The camera turret of a toy tank is a black bowl with a closed top. A white cap covers that top and the heads of two screws in it, which service must be able to reach again.

In mm, rearward from midway between the tank's axles, and from its centre plane:

- The bowl's deck is 1.2 thick and crowned across the tank to a radius of about 75, with a gentle fall to front and rear.
- It has three 2.08 holes: two at 11 forward, 10.5 to each side, and one on the centre plane at 11 rearward.
- The screws lie on the centre plane, 11.3 and 4.7 forward, sunk below the deck.
- The bowl's sides lean in slightly and are about 38 apart at the deck; its front end is about 23 forward.
- Behind it a fixed slope rises rearward at 40° and crosses the deck's level about 22 rearward; the turret must clear it by 0.15.
- Children press on it with a finger to push the turret down.
- 100,000 a year.

The deck supports the cap everywhere but over the two screws, so a finger's push goes straight through and 1.0 mm of white ABS is enough. It is injection moulded as a crowned plate that follows the deck with 0.04 mm between them for thin transfer tape. Tape holds against play, yet peels off when the screws are needed.

Three 2 mm pegs drop into the deck's holes and stand about 2.3 mm below the plate, so they pass right through the deck. They place the cap and take sideways shoves, which tape withstands briefly but creeps under when they last or recur. With two in front and one behind it cannot go on the wrong way round.

The outline is 0.1 mm inside the bowl's sides, so a small error never leaves a lip for a fingernail. The upper edge is rounded by 0.7 mm for touch at the front and sides. At the rear the plate is cut along the 40° slope with the 0.15 mm gap. By itself this cut would leave a sharp upper edge of about 60° right across the plate, which a child can touch when the turret is up. So that edge has a 0.5 mm round of its own; 0.7 mm would need 1.24 mm of a cut face that is only 1.17 mm high.

The model, in build123d:

```python
"""Turret cap."""

import functools
import math
from build123d import *

RIB_DRAFT = 0.7
CANOPY_Z = (44, 57)
CANOPY_LOW = ((0, 50), (8.5, 46.5), (14.2, 36.5), (18.5, 18.5), (20.6, -1), (18, -16.5), (11.4, -27), (0, -31.6))
CANOPY_HIGH = ((0, 44), (7.4, 41.2), (12.5, 32.5), (17, 17.5), (18.7, 0), (16, -12.5), (9.6, -20.2), (0, -23.3))
CANOPY_TOP = ((-36, 55.6), (-23.5, 58.2), (-12, 58.8), (0, 57.8), (10, 56), (21, 53.1), (31, 49.2), (41, 43.9), (58, 31))
CANOPY_R, CANOPY_BELLY, CAP_T = 75, 0.1, 1.0
HEEL, SEAT_TILT, SLOPE, HEAD_GAP = (8.5, 40.3), 5.6, 40, 0.15  # where the turret's seat meets the fairing's slope
PEG_D = 2.0
LENS_Z = 50.8
CAP_EDGE = 0.7  # the round of the cap's upper edge, except at the rear cut
REAR_EDGE, REAR_Y, REAR_ANGLE, REAR_ARC = 0.5, 22.8, 59, 67.8  # the round at the rear cut; that edge's place, its angle, and its radius in the plane of the cut
CAP_PEGS = ((10.5, -11), (-10.5, -11), (0, 11))


def post(at, d, length, way=(0, 0, 1), draft=RIB_DRAFT):
    """A boss or a cored hole of diameter d where it starts, which narrows by its draft."""
    plane, tip = Plane(origin=at, z_dir=way), d / 2 - length * math.tan(math.radians(draft))
    return Solid.make_cone(d / 2, tip, length, plane) if draft else Solid.make_cylinder(d / 2, length, plane)


def polygon(points):
    return Face(Wire.make_polygon(points))


def across(face, x0, x1):
    """A side view (y, z) extruded across the tank."""
    return Solid.extrude(Plane.YZ.offset(x0) * face, (x1 - x0, 0, 0))


def polar(r, angle, centre=(0, 0)):
    return centre[0] + r * math.cos(math.radians(angle)), centre[1] + r * math.sin(math.radians(angle))


def egg(half, count=32):
    """Points and outward normals round a symmetric plan that is given by its +x half."""
    line = Edge.make_spline([*half, *((-x, y) for x, y in half[-2:0:-1])], periodic=True)
    return [(line @ (k / count), Vector(0, 0, 1).cross(line % (k / count))) for k in range(count)]


def ring(points):
    return Wire([Edge.make_spline(points, periodic=True, parameters=list(range(len(points) + 1)))])


def height(profile, y):
    """Of a centre-line profile."""
    return Edge.make_spline(profile).intersect(Axis((y, 0, 0), (0, 1, 0)))[0].Y


def canopy_plan(z, inset):
    """The canopy's outline at height z, so far inside its leaning wall."""
    points = []
    for (low, out), (high, _) in zip(egg(CANOPY_LOW, 40), egg(CANOPY_HIGH, 40)):
        lean = (high - low) / (CANOPY_Z[1] - CANOPY_Z[0])
        points.append(low + lean * (z - CANOPY_Z[0]) - out * inset * math.hypot(1, lean.dot(out)) + Vector(0, 0, z))
    return points


@functools.cache
def canopy(inset=0.0):
    """The leaning, slightly bellied walls that turret and fairing share."""
    belly = lambda z: CANOPY_BELLY * math.cos(math.pi * (z - LENS_Z) / 18)
    return Solid.make_loft([ring(canopy_plan(z, inset - belly(z))) for z in range(28, 65, 2)])


def crown(x):
    return CANOPY_R - math.sqrt(CANOPY_R**2 - x * x)


@functools.cache
def under_top(depth=0.0):
    """All that lies so deep under the canopy's crowned top."""
    line, sections = Edge.make_spline(CANOPY_TOP), []
    spots = [(line @ (k / 24), line % (k / 24)) for k in range(25)]
    for x in range(-27, 28, 3):
        points = [(x, p.X + t.Y * depth, p.Y - t.X * depth - crown(x)) for p, t in spots]
        base = [points[-1], (x, points[-1][1], 15), (x, points[0][1], 15), points[0]]
        sections.append(Wire([Edge.make_spline(points, parameters=list(range(25))), *(Edge.make_line(a, b) for a, b in zip(base, base[1:]))]))
    return Solid.make_loft(sections)


def over_seat(gap=0.0):
    """All that lies above the turret's seat and ahead of the fairing's slope, by that gap."""
    half = (180 - SEAT_TILT - SLOPE) / 2
    heel = polar(gap / math.sin(math.radians(half)), SLOPE + half, HEEL)
    front, rear = polar(60, 180 - SEAT_TILT, heel), polar(50, SLOPE, heel)
    return across(polygon([heel, rear, (rear[0], 80), (front[0], 80), front]), -40, 40)


def top_z(x, y):
    """The height of the canopy's top."""
    return height(CANOPY_TOP, y) - crown(x)


def rear_round():
    """What the round takes off the rear cut's upper edge: a ring about an axis square to the cut. Its arc stands 0.02 proud of both faces, to cross them cleanly."""
    tip, half = (REAR_Y, top_z(0, REAR_Y)), REAR_ANGLE / 2
    out = SLOPE - half
    centre = polar(-(REAR_EDGE - 0.02) / math.sin(math.radians(half)), out, tip)
    arc, far = [polar(REAR_EDGE, out + turn, centre) for turn in (half - 90, 0, 90 - half)], polar(1, out, tip)
    section = Face(Wire([Edge.make_three_point_arc(*arc), Edge.make_line(arc[2], far), Edge.make_line(far, arc[0])]))
    return Solid.revolve(Plane.YZ * section, 360, Axis((0, *polar(-REAR_ARC, SLOPE, tip)), (0, *polar(1, SLOPE + 90))))


with BuildPart() as cap:
    add(canopy(0.1) & under_top())
    fillet(cap.faces().sort_by(Axis.Z)[-1].edges(), CAP_EDGE)
    add(under_top(CAP_T), mode=Mode.SUBTRACT)
    add(over_seat(HEAD_GAP), mode=Mode.INTERSECT)
    add(rear_round(), mode=Mode.SUBTRACT)
    add([post((x, y, top_z(x, y) - CAP_T / 2), PEG_D, 2.8, (0, 0, -1), 0) for x, y in CAP_PEGS])

result = cap.part
```
